- Forms the drain and suction opening in the underside of a drone's 10 litre spray tank.
- Datum: the tank's outer bottom face, measured downward.
- Tank: HDPE, 3 mm wall, with a 27 mm hole. The joint must be permanent and tight against farm chemicals.
- Cap: internal thread M36 x 2, 44 mm outside, reaching 9.4 up from the neck's mouth. Its flat gasket is 33.4 x 22 mm, 2 thick.
- A strainer, 20 mm in diameter, stands on the cap and must pass up into the tank.
- Loads: hand tightening of the cap, hose pull, and the liquid's weight at 3 g.
- One per aircraft, 300 a year.

The joint to the tank decides the material: HDPE welds to HDPE, while few glues hold on it. I turn the neck from HDPE and spin-weld it, which suits a round part. Turning also gives a clean cut thread.

A 26.8 mm spigot, as long as the 3 mm wall, centres it in the hole. The 44 mm flange, 3 mm thick, offers π/4 x (44² - 27²) = 948 mm² of weld face.

The 22 mm bore passes the 20 mm strainer with 1 mm to spare all round. The neck stands 18 mm below the tank with 12 mm of M36 x 2 thread. The cap covers 9.4 mm of it and stops well short of the flange, so it always closes on the gasket. The mouth is turned down to 33.4 mm, the gasket's own diameter, and tapers out to the thread as a lead-in.

The part in CadQuery (millimetres):

```python
"""Outlet neck."""

import cadquery as cq

SLIP = 0.1  # gap all round the spigot in the tank's hole
TANK_WALL = 3
OUTLET_D = 36
OUTLET_DROP = 18
OUTLET_BORE = 22
NECK_SPIGOT = 5
NECK_FLANGE = 8
NECK_FLANGE_T = 3
OUTLET_MOUTH = (33.4, 0.3)


def neck_profile(d, bore, height, mouth):
    """The outside of a neck as (diameter, z), from its mouth to its spigot."""
    spigot, (land_d, land) = bore + NECK_SPIGOT - 2 * SLIP, mouth
    return [(land_d, height), (land_d, height - land), (d, height - land - (d - land_d) / 2), (d, NECK_FLANGE_T), (d + NECK_FLANGE, NECK_FLANGE_T), (d + NECK_FLANGE, 0),
            (spigot, 0), (spigot, -TANK_WALL)]


def neck(d, bore, height, mouth):
    outside = [(across / 2, z) for across, z in neck_profile(d, bore, height, mouth)]
    return (
        cq.Workplane("XZ")
        .polyline([(bore / 2, height), *outside, (bore / 2, -TANK_WALL)])
        .close()
        .revolve(360, (0, 0, 0), (0, 1, 0))
    )


OUTLET_NECK = (OUTLET_D, OUTLET_BORE, OUTLET_DROP, OUTLET_MOUTH)

result = neck(*OUTLET_NECK)
```
